This screw sets the clamp force of a guitar capo: turned by a knob, it pushes a hinged arm toward the neck. Heights are from the top of its threaded boss, with the screw 0.9 mm in from where the opened arm stops.
- Boss: aluminium, tapped M4 x 0.7, 4.75 mm deep.
- Below: a hard steel plate on the arm, crossing the screw's axis at -5.6 mm and sloping 9°. It tilts from 12.5° one way to 8° the other over the travel.
- Above: the knob, with a socket of 5.5 mm bore from 4.4 to 7.6 mm, pressed on for good.
- From here the screw closes by 4.1 mm, then must stop against the boss.
- Opened past the arm's stop, the screw can be wound out of the boss, but must not work its own way out.
- Thrust 86 N, 215 N at the rated overload; a hard twist of 0.25 N m gives 555 N.
- Sweaty hands; 50,000 a year.

A small steel part with a head, in this number, is cold headed, and its thread is rolled. The steel is 23MnB4, hardened because the tip meets a steel plate at about 1800 MPa, then blackened and greased against sweat.

The plate tilts, so the tip is a sphere of R6 that touches it at every angle. Its end is 3.55 mm across, the blank size from which an M4 thread is rolled.

The shank is 9.6 mm long, so after 4.1 mm of closing the head's underside lands on the boss. A relief 3.1 mm across and one pitch long lets the thread run out below the head.

A greased thread alone has no brake, so the opened screw could work its way out of the boss. A nylon patch in the thread, from 1 to 2.4 mm from the tip, brakes it with 20 N mm. It is fused on after the blackening and before the grease, as it needs a dry thread to hold. The patch leaves the boss after 1.6 mm of closing, so it does not drag on a clamped neck.

The head is 3.5 mm high and fills the knob's socket, with 0.3 mm standing out to make the stop. It is 5.52 mm across for the press fit. A plain pilot, 5.4 mm across and 0.8 mm long, starts it square.

The model, in CadQuery:

```python
"""Screw, head up, with its tip at Z = 0; the boss's top, the brief's datum, is at Z = -TIP_Y, 5.5 mm up."""

import cadquery as cq
from math import asin, cos, radians, sin, sqrt

FLOOR_Y = -5.6
FLOOR_TILT = 9
KNOB_GAP = 1.2
CUP_H = 3.2
SOCKET_D = 5.5
SOCKET_H = 3.2
THREAD_D, PITCH = 4, 0.7
STROKE = 4.1  # until the head lands on the boss
BLANK_D = 3.55
RELIEF_D = 3.1
TIP_R = 6
HEAD_D, HEAD_EDGE = SOCKET_D + 0.02, 0.2  # its knurl is rolled up 0.15 larger and bites into the knob
PILOT_D, PILOT_H = SOCKET_D - 0.1, 0.8  # plain, starts the head square in its socket
HEAD_H = KNOB_GAP + CUP_H + SOCKET_H - STROKE
TIP_H, TIP_LEAD = TIP_R - sqrt(TIP_R ** 2 - BLANK_D ** 2 / 4), 0.1
TIP_Y = FLOOR_Y + TIP_R / cos(radians(FLOOR_TILT)) - TIP_R
SHANK_L = STROKE - TIP_Y
THREAD_END = SHANK_L - PITCH
# Not modelled: a nylon patch in the thread, from 1 to 2.4 mm from the tip, brakes the opened screw with 20 N mm

top = SHANK_L + HEAD_H
half_angle = asin(BLANK_D / 2 / TIP_R) / 2

result = (
    cq.Workplane("XZ")
    .moveTo(0, 0)
    .threePointArc((TIP_R * sin(half_angle), TIP_R * (1 - cos(half_angle))), (BLANK_D / 2, TIP_H))
    .lineTo(THREAD_D / 2, TIP_H + TIP_LEAD)
    .lineTo(THREAD_D / 2, THREAD_END)
    .lineTo(RELIEF_D / 2, THREAD_END)
    .lineTo(RELIEF_D / 2, SHANK_L)
    .lineTo(HEAD_D / 2 - HEAD_EDGE, SHANK_L)
    .lineTo(HEAD_D / 2, SHANK_L + HEAD_EDGE)
    .lineTo(HEAD_D / 2, top - PILOT_H)
    .lineTo(PILOT_D / 2, top - PILOT_H)
    .lineTo(PILOT_D / 2, top - HEAD_EDGE)
    .lineTo(PILOT_D / 2 - HEAD_EDGE, top)
    .lineTo(0, top)
    .close()
    .revolve(360, (0, 0, 0), (0, 1, 0))
)
```
